- Joins one arm of a camera drone to its fuselage, which is two plates, 2.5 mm thick and 20 mm apart.
- Datum: top of the lower plate z = 0, x outboard from the centre line, y aft.
- Both plates have 3.2 mm holes at (53, ±15), (79.5, ±23) and (65, ±50), and end at x 86. The upper one is notched for the arm: 31.6 mm wide in to x 66, narrowing to 19 at x 54.
- Arm: octagonal tube, 26 mm across flats with 6 mm corners, rising outboard at 32° in the plane y = 0. Its end is centred at x 74.4, z 13.7. It has 3.2 mm cross holes, upright 21.5 and fore-and-aft 27.5 mm from that end.
- Twelve wires of 2.5 mm and three thinner ones pass from tube to fuselage.
- Load: 107 N upward at x 183, and 6.5 N m tipping fore and aft.
- Outdoors. 200 a year; one shape should serve both sides.

The lift acts 117 mm outboard of the middle of the screws, so the root takes 12.5 N m. Between plates 22.5 mm apart, middle to middle, that becomes 560 N in each, or about 93 N a screw. I mill the root from 6061-T6 and tap it M3 from both faces.

Two wings reach the screws at y ±50, where the 6.5 N m of tipping is only 65 N over 100 mm. A 16 x 13 mm window in each wing takes out metal.

The socket holds the tube over 34 mm, in a sleeve 30 mm across, so the wall is about 2 mm. The seat has 0.1 mm of play. A 1 mm slit runs 20 mm in from the mouth, 7.5 mm past the upright bolt, which draws the sleeve shut. Rounded reliefs in the seat's corners give the cutter room.

Behind the tube a throat turns into a 22 x 15.5 mm way for the wires. The root is symmetrical fore and aft, so it fits either side.

The model, in build123d:

```python
"""Arm root. Port side, standing on z = 0."""

import math
from functools import cache
from build123d import *

M3 = 3
BOLT_HOLE = 3.2
M3_CORE = 2.5
TAP_DEPTH = 8
LEAD_IN = 0.4
FOOT_H = 17
PLATE_T = 2.5
POST_H = 20
Z_FLOOR = FOOT_H + PLATE_T
HULL_X = 86
BOOM_X = 183
BOOM_Z = 101
RISE = 32
TUBE, TUBE_CORNER, TUBE_R = 26, 6, 1.6
SEAT_PLAY = 0.1  # across flats and slopes alike; the upright bolts draw it out
SEAT, SEAT_CORNER = TUBE + SEAT_PLAY, TUBE_CORNER + SEAT_PLAY * (1 - math.sqrt(0.5))
SEAT_RELIEF = 4.2  # a round relief in each corner of a seat
SLEEVE, SLEEVE_CORNER = 30, 6.5
SLIT, SLIT_OFF = 1, 6
TEE_MOUTH = 45
ROOT_MOUTH = 94
ARM_TO = 128
ARM_BOLT_IN, ARM_BOLT_STEP = 6.5, 6
ROOT_SLIT = 20
ROOT_X, ROOT_WEB, ROOT_WALL, ROOT_HALF, ROOT_FORK = 49, 4, HULL_X - 0.5, 19.5, 76
ROOT_WING = [(58.5, 52.5, 3.5), (67.5, 56.5, 3.5), (ROOT_WALL, 23.5, 6)]
ROOT_SCREWS = [(53, 15), (79.5, 23), (65, 50)]
ROOT_WINDOW, ROOT_WINDOW_Y = (16, 13, 3.2), 36
ROOT_WAY, ROOT_WAY_Z, ROOT_WAY_TO = (22, 15.5, 3.2), 29.5, 79  # wire way into the fuselage
THROAT, THROAT_UP, THROAT_TO = (16, 22, 4.2), 3, 140
LOW = (Align.CENTER, Align.CENTER, Align.MIN)


def sin(angle):
    return math.sin(math.radians(angle))


def cos(angle):
    return math.cos(math.radians(angle))


def both_ends(points):
    return [(x, s * y) for x, y in points for s in (1, -1)]


def outline(corners, plane=Plane.XY):
    """A face from corners (x, y) or (x, y, radius)."""
    with BuildSketch(plane) as face:
        area = sum(a[0] * b[1] - b[0] * a[1] for a, b in zip(corners, corners[1:] + corners[:1]))
        Polygon(*[c[:2] for c in (corners if area > 0 else corners[::-1])], align=None)
        for x, y, radius in (c for c in corners if len(c) > 2 and c[2]):
            fillet(face.vertices().sort_by_distance((x, y, 0))[0], radius)
    return face.sketch


def octagon(across, corner, radius=0, plane=Plane.XY, turn=0):
    with BuildSketch(plane) as face:
        Rectangle(across, across, rotation=turn)
        chamfer(face.vertices(), corner)
        if radius:
            fillet(face.vertices(), radius)
    return face.sketch


def seat_section(plane=Plane.XY, turn=0):
    half, short = SEAT / 2, SEAT / 2 - SEAT_CORNER
    with BuildSketch(plane) as face:
        add(octagon(SEAT, SEAT_CORNER, TUBE_R, turn=turn))
        with PolarLocations(0, 4, turn):
            x, y = half - SEAT_RELIEF * cos(22.5), short - SEAT_RELIEF * sin(22.5)
            with Locations((x - 0.06, y), (x - 0.06, -y)):
                Circle(SEAT_RELIEF)
    return face.sketch


ARM_BOLTS = [(TEE_MOUTH - ARM_BOLT_IN, -1), (ROOT_MOUTH + ARM_BOLT_IN, 1)]  # the fore-and-aft bolt, and the way to the upright one
TEE_HOLES, SOCKET_HOLES = [[Pos(-along, 0, 0) * Rot(90, 0, 0), Pos(-along - way * ARM_BOLT_STEP, 0, 0)] for along, way in ARM_BOLTS]
ARM_PLACE = Pos(BOOM_X, 0, BOOM_Z) * Rot(0, -RISE, 0)
ROOT_ORIGIN = Pos(0, 0, Z_FLOOR)
ROOT_ARM = Plane(ROOT_ORIGIN.inverse() * ARM_PLACE)  # the arm's axes, seen from the root


def root_plan():
    """The root's block and its two wings, which stand between the fuselage plates."""
    half = [(ROOT_X, ROOT_HALF, 4), (ROOT_FORK, ROOT_HALF, 3.2), *ROOT_WING]
    return outline([*half, *[(x, -y, r) for x, y, r in reversed(half)]])


def along_root(distance):
    """A plane square to the arm at that distance from the axis of the boom, the tube that crosses the arm's outer end at x 183; it faces up the arm."""
    return Plane(ROOT_ARM.from_local_coords((-distance, 0, 0)), x_dir=(0, 1, 0), z_dir=ROOT_ARM.x_dir)


@cache
def root_body():
    with BuildPart() as body:
        extrude(octagon(SLEEVE, SLEEVE_CORNER, 0, along_root(ROOT_MOUTH)), -70)
        split(bisect_by=Plane.XY)
        split(bisect_by=Plane.YZ.offset(ROOT_X + ROOT_WEB))
        extrude(root_plan(), POST_H)
    return body.part


with BuildPart() as root:
    add(root_body())
    extrude(seat_section(along_root(ROOT_MOUTH)), ROOT_MOUTH - ARM_TO, mode=Mode.SUBTRACT)
    chamfer(root.faces().sort_by(Axis((0, 0, 0), ROOT_ARM.x_dir))[-1].inner_wires()[0].edges(), LEAD_IN)
    with BuildSketch(along_root(ARM_TO)):
        with Locations((0, THROAT_UP)):
            RectangleRounded(*THROAT, rotation=90)
    extrude(amount=ARM_TO - THROAT_TO, mode=Mode.SUBTRACT)
    with BuildSketch(Plane.YZ.offset(ROOT_X)):
        with Locations((0, ROOT_WAY_Z - Z_FLOOR)):
            RectangleRounded(*ROOT_WAY)
    extrude(amount=ROOT_WAY_TO - ROOT_X, mode=Mode.SUBTRACT)
    with BuildSketch(Plane.YZ.offset(ROOT_X)):
        with Locations((ROOT_WINDOW_Y, POST_H / 2), (-ROOT_WINDOW_Y, POST_H / 2)):
            RectangleRounded(*ROOT_WINDOW)
    extrude(amount=HULL_X - ROOT_X, mode=Mode.SUBTRACT)
    with Locations(*[ROOT_ARM.location * place for place in SOCKET_HOLES]):
        Cylinder(BOLT_HOLE / 2, SLEEVE + 2, mode=Mode.SUBTRACT)
    with Locations(ROOT_ARM.location * Pos(-ROOT_MOUTH, 0, SLIT_OFF)):
        Box(2 * ROOT_SLIT, SLEEVE + 2, SLIT, mode=Mode.SUBTRACT)
    with Locations(*both_ends(ROOT_SCREWS)):
        Cylinder(M3_CORE / 2, POST_H, align=LOW, mode=Mode.SUBTRACT)
        with Locations((0, 0, TAP_DEPTH / 2), (0, 0, POST_H - TAP_DEPTH / 2)):
            Cylinder(M3 / 2, TAP_DEPTH, mode=Mode.SUBTRACT)

result = root.part
```
